A hand-pushed cart needs a mount at each corner for one swivel caster and one floor lock. Sizes run from the deck's corner: x inward from the long side, y from the end.

- Above lie closed 30 mm square tubes: one along the side at x 6 to 36, two across at y 7.5 to 37.5 and 212.5 to 242.5.
- Caster: four M8 screws, 60 (x) by 80 (y), centred at x 48, y 200. Its flange is 4 mm thick, and the wheel trails by 35.
- Floor lock: four M6 screws at x 19 and 79, y 15 and 89; flange 4 mm.
- Screws enter from below and must not reach the tubes.
- Load: 1.2 kN from the caster, 300 N upward from the lock.
- The deck's skirt takes up the outer 3 mm along both edges.
- The corners are mirror images of each other. 1,200 plates a year.

Several screws end under closed tubes, where no nut can go, so the thread has to be in the plate. I take 10 mm S235, cut by laser, then drilled and tapped in a jig. An M8 × 12 through the 4 mm flange finds 8 mm of thread and ends 2 mm short of the tube.

Bending doesn't set the thickness. With the wheel turned inward its load stands 47 mm from the side tube: 1,200 × 47 = 56 N m, which over the 248 mm long section is about 14 MPa.

One plate of 90 × 248 carries both units and reaches under all three tubes, so it can be welded to each. It also keeps caster and lock at a fixed distance. All eight threads go right through. The plate can therefore be turned over for the mirrored corners, and one shape serves all four.

CAD program (CadQuery, mm):

```python
"""Caster plate.

The origin is the middle of the plate's face, 51 from the deck's long side and 130 from its end. x runs outward to the long side, y away from the end; either face may lie up.
CASTER_X and LOCK_X are measured from the deck's centre line, CASTER_Y and LOCK_Y from its end.
"""

import cadquery as cq

DECK_W = 620
FRAME_INSET = 6  # underframe from the deck's edge
PLATE_T = 10  # the plate's thickness
CASTER_PLATE_W, CASTER_PLATE_L = 90, 248
CASTER_X = 262
CASTER_Y = 200
CASTER_HOLES = (60, 80)
LOCK_X = 267
LOCK_Y = 52
LOCK_HOLES = [(u, v) for u in (-36, 24) for v in (-37, 37)]

CASTER_PLATE_X = DECK_W / 2 - FRAME_INSET - CASTER_PLATE_W / 2
CASTER_PLATE_Y = FRAME_INSET + CASTER_PLATE_L / 2

result = (
    cq.Workplane("XY")
    .box(CASTER_PLATE_W, CASTER_PLATE_L, PLATE_T, centered=(True, True, False))
    .edges("|Z")
    .fillet(3)
    .faces(">Z")
    .workplane(origin=(CASTER_X - CASTER_PLATE_X, CASTER_Y - CASTER_PLATE_Y, PLATE_T))
    .rarray(*CASTER_HOLES, 2, 2)
    .hole(8)
    .faces(">Z")
    .workplane(origin=(LOCK_X - CASTER_PLATE_X, LOCK_Y - CASTER_PLATE_Y, PLATE_T))
    .pushPoints(LOCK_HOLES)
    .hole(6)
)
```
